- Seals two thin wires where they leave a mower's closed housing, which is hosed down (IPX6) and stands outdoors in frost and sun.
- The hole is round, 10 mm across, in a plastic wall 3 mm thick.
- The two wires are 1.2 mm across and lie 2.6 mm apart, evenly about the hole's centre.
- The wires already carry their plugs. These pass the empty hole first, so the seal has to go round the wires afterwards.
- It is pushed in by hand from one side and must stay put when a lead is tugged.
- Four per mower: 400,000 a year.

Since the plugs are already on, the grommet must open sideways. One slit, 0.4 mm wide, runs from the first wire's bore through the second to the rim, so both wires slip in from one side.

The hole then has to shut that slit. The neck is moulded 11.1 mm across for a 10 mm hole, and this tenth of squeeze closes the slit and presses the silicone on the wires in their 1.2 mm bores.

A flange 14 mm across and 2 mm high stops it at the wall. Behind the 3 mm neck a 12 mm barb holds it, and tapers to about 9 mm so that it enters easily.

Silicone stays soft in frost. It is compression moulded, and the shallow barb strips out of the mould without a slide. Tightness at the slit is to be tested.

CAD program (CadQuery, mm):

```python
"""Wire grommet."""

import cadquery as cq

WALL = 3  # thickness of the housing's wall, which the neck fills
GROMMET_D = 10
WIRE_D = 1.2
WIRE_PITCH = 2.6

bores = [(-WIRE_PITCH / 2, 0), (WIRE_PITCH / 2, 0)]

r, foot = GROMMET_D / 2, -WALL - 2.5
grommet = (
    cq.Workplane("XZ")
    .polyline([(0, 2), (r + 2, 2), (r + 2, 0), (r + 0.55, 0), (r + 0.55, -WALL), (r + 1, -WALL), (r - 0.6, foot), (0, foot)])
    .close()
    .revolve(360, (0, 0, 0), (0, 1, 0))
    .faces(">Z")
    .edges()
    .fillet(0.8)
    .faces(">Z")
    .workplane(origin=(0, 0, 2))
    .pushPoints(bores)
    .hole(WIRE_D)
)
slit = cq.Workplane("XY", origin=(bores[0][0], 0, foot)).box(GROMMET_D, 0.4, 2 - foot, centered=(False, True, False))

result = grommet.cut(slit)
```
